A tilting video screen is heavier in front of its axis than behind, and its motor needs help to lift it. The spring should give about 0.8 N m with the screen upright, still about 0.5 N m at 27° up, and about 1.6 N m at 65° down; the motor and its brake take the rest. It fits round a 21 mm shaft, in a gap of 22 mm along the axis. On the fixed side it pushes up on a 4 mm pin, 17.25 mm above the axis. On the moving side it pushes down on a 7 mm screw head, 18.75 mm below the axis. Both stand 11 mm behind the axis when the screen is upright. The screen tilts many times a day, indoors, for years. One is needed for each of 1,000 carts a year.

A torsion spring that lifts the screen unwinds as the screen rises, so it helps least at 27° up. Wound by 65° with the screen upright, it keeps 38° at 27° up and reaches 130° at 65° down. It is coiled from 2.5 mm spring steel wire and blackened.

- **Coil:** the pin and screw head put the legs 14 mm from the axis, which sets a mean diameter of 28 mm.
- **Turns:** 6.5 turns give 206,000 × 2.5⁴ / (3,667 × 28 × 6.5) = 12 N mm per degree. That is 0.78 N m at 65° of winding, with the screen upright, 0.46 N m at 38° and 1.57 N m at 130°.
- **Legs:** with the spring fitted and the screen upright, the half turn brings both legs out parallel, on opposite sides. At 18 mm they reach well past their supports at 11 mm. The program draws this fitted shape. The spring must be coiled with 6.32 turns at a mean diameter of 28.8 mm, its legs splayed 65° apart; coiled as drawn, it would give nothing with the screen upright.
- **Length:** a pitch of 2.8 mm leaves 0.3 mm between coils, so they do not rub. The coil takes 20.7 mm of the 22 mm gap.
- **Shaft:** from upright to 65° down, the bore shrinks from 25.5 to about 24.7 mm and stays clear of the 21 mm shaft.
- **Stress:** from about 320 MPa at 27° up to 1,090 MPa at 65° down. The peak is high, 56% of the strength of music wire (about 1,940 MPa), so the spring must be coiled from that or its equal. By Goodman's line such wire stands 100,000 full sweeps, or 27 a day for ten years.

CAD program (build123d, mm):

```python
"""Balance spring, drawn as fitted with the screen upright, when it is wound by 65 degrees.

Free, it has 6.32 turns and its legs stand 65 degrees apart.
z runs along the tilt axis from the pin's leg; x points up and -y to the rear.
"""

from build123d import *

COIL_WIRE = 2.5
COIL_R = 14
COIL_TURNS = 6.5
COIL_PITCH = 2.8
COIL_LEG = 18


def coil_line():
    """The balance spring's wire; it winds along +z."""
    with BuildLine() as wire:
        coils = Helix(COIL_PITCH, COIL_PITCH * COIL_TURNS, COIL_R)
        Line(coils @ 0 - Vector(0, COIL_LEG), coils @ 0)
        Line(coils @ 1, coils @ 1 - Vector(0, COIL_LEG))
    return Wire(wire.edges())


line = coil_line()
with BuildPart() as spring:
    with BuildSketch(Plane(line @ 0, z_dir=line % 0)):
        Circle(COIL_WIRE / 2)
    sweep(path=line, is_frenet=True)

result = spring.part
```
